- Purpose: the only surface of a furniture dolly that touches the furniture. It must not mark polish or let the load slide.
- It covers a wooden board 116 x 451 x 20 mm, top and all four edges. The long edges and upper end edges are rounded to 3 mm.
- Two rails, 80 mm wide and 20 mm thick, are clamped under the board, flush with its ends and its outer long edge. Their outer sides and end grain must be covered too. Between them 291 mm of the board's underside is free.
- Nothing may come between board and rails.
- Wheels turn below the rails' underside, so nothing may hang lower.
- Pressure from up to 2,225 N on each board; damp vans.
- 200,000 pieces a year.

Needle-punched polyester felt, 3 mm thick, doesn't rot and can be cut in any outline without fraying. One flat blank is cut on a steel-rule die and folded round the board, with an outer fold radius of 6 mm over the 3 mm edges.

The end flaps drop 40 mm, to the rails' underside and no further. The outer side does the same over the rails' ends, while the inner side stops on top of the rails. Between the rails both long sides turn under by 20 mm. These hems are 285 mm long, so they clear each rail by 3 mm and never enter the clamped joint.

At the corners the flaps butt, and a small wing closes each gap, which avoids a lump of folded felt. The ribs are 4 mm apart and run along the board.

CAD program (CadQuery, mm):

```python
"""Carpet. One blank of needle felt as it lies folded on its board; z = 0 is the board's top, +x is toward its outer long edge."""

import cadquery as cq

WIDTH = 457
WOOD_T, EDGE_R = 20, 3
RAIL_W, BOARD_W = 80, 116
CARPET_T = 3
BOARD_L = WIDTH - 2 * CARPET_T
RIB_PITCH, FURROW_W, FURROW_DEPTH = 4, 1.8, 0.2
SEAM, WING = 0.5, 4
TOP_W = BOARD_W - 2 * EDGE_R
FLAP_W, SIDE_L = BOARD_W + 2 * CARPET_T, BOARD_L - 2 * SEAM
HEM = 20  # turned under between the rails
HEM_L = BOARD_L - 2 * RAIL_W - 2 * CARPET_T  # a slit parts each hem from the flaps beside it
UP = (True, True, False)


def carpet_arch(plane, span, length):
    """Carpet over a board of that span, down both sides to the rails' underside."""
    x, r_in, r_out = span / 2, EDGE_R, EDGE_R + CARPET_T
    return (
        cq.Workplane(plane)
        .workplane(offset=-length / 2)
        .moveTo(-x, -2 * WOOD_T)
        .vLineTo(-r_in)
        .tangentArcPoint((r_in, r_in))
        .hLineTo(x - r_in)
        .tangentArcPoint((r_in, -r_in))
        .vLineTo(-2 * WOOD_T)
        .hLine(CARPET_T)
        .vLineTo(-r_in)
        .tangentArcPoint((-r_out, r_out))
        .hLineTo(r_in - x)
        .tangentArcPoint((-r_out, -r_out))
        .vLineTo(-2 * WOOD_T)
        .close()
        .extrude(length)
    )


t, drop = CARPET_T, 2 * WOOD_T
bend = EDGE_R + t

# the outer side hangs over the rails' ends; the inner one stops on the rails
carpet = carpet_arch("XZ", BOARD_W, SIDE_L)
carpet = carpet.cut(
    cq.Workplane(origin=(-BOARD_W / 2, 0, -drop)).box(BOARD_W, BOARD_L, WOOD_T, centered=UP)
)

# between the rails both sides are turned under
carpet = carpet.cut(
    cq.Workplane(origin=(0, 0, EDGE_R - WOOD_T - drop)).box(FLAP_W, BOARD_L - 2 * RAIL_W, drop, centered=UP)
)
hem = (
    cq.Workplane("XZ", origin=(0, HEM_L / 2, 0))
    .moveTo(BOARD_W / 2 - HEM, -WOOD_T)
    .hLineTo(TOP_W / 2)
    .tangentArcPoint((EDGE_R, EDGE_R))
    .vLineTo(-WOOD_T / 2)
    .hLine(t)
    .vLineTo(EDGE_R - WOOD_T)
    .tangentArcPoint((-bend, -bend))
    .hLineTo(BOARD_W / 2 - HEM)
    .close()
    .extrude(HEM_L)
)
carpet = carpet.union(hem).union(hem.mirror("YZ"))

# end flaps, with wings that close the corners
carpet = carpet.cut(cq.Workplane().rarray(1, BOARD_L, 1, 2).box(TOP_W, 2 * EDGE_R, t, centered=UP))
carpet = carpet.union(carpet_arch("YZ", BOARD_L, TOP_W - 2 * SEAM))
wing = [(FLAP_W / 2, -drop), (FLAP_W / 2, -EDGE_R), (TOP_W / 2, WING - EDGE_R), (TOP_W / 2, -EDGE_R)]
for y in (-BOARD_L / 2, WIDTH / 2):
    carpet = carpet.union(
        cq.Workplane("XZ", origin=(0, y, 0))
        .polyline(wing + [(-x, z) for x, z in reversed(wing)])
        .close()
        .extrude(t)
    )

# furrows between the ribs, over the top and down the end flaps
notch = [(-FURROW_W, -FURROW_DEPTH), (FURROW_W, -FURROW_DEPTH), (0, FURROW_DEPTH)]
path = (
    cq.Workplane("YZ")
    .moveTo(-WIDTH / 2, -drop)
    .vLineTo(t - bend)
    .tangentArcPoint((bend, bend))
    .hLineTo(WIDTH / 2 - bend)
    .tangentArcPoint((bend, -bend))
    .vLineTo(-drop)
)
furrow = cq.Workplane(origin=(0, -WIDTH / 2, -drop)).polyline(notch).close().sweep(path).val()
carpet = carpet.cut(
    cq.Workplane().rarray(RIB_PITCH, 1, TOP_W // RIB_PITCH, 1).eachpoint(lambda loc: furrow.moved(loc))
)

# and along both sides: two in the fold, the others below it
side_furrow = (
    cq.Workplane("XZ", origin=(0, BOARD_L / 2, 0))
    .polyline([(-y, x) for x, y in notch])
    .close()
    .extrude(BOARD_L)
)
side_furrows = [
    side_furrow.translate((bend, 0, 0))
    .rotate((0, 0, 0), (0, -1, 0), angle)
    .translate((TOP_W / 2, 0, -EDGE_R))
    for angle in (30, 70)
]
side_furrows += [side_furrow.translate((FLAP_W / 2, 0, -z)) for z in range(RIB_PITCH, drop, RIB_PITCH)]
grooves = [side.val() for groove in side_furrows for side in (groove, groove.mirror("YZ"))]
carpet = carpet.cut(cq.Workplane().newObject(grooves))

result = carpet
```
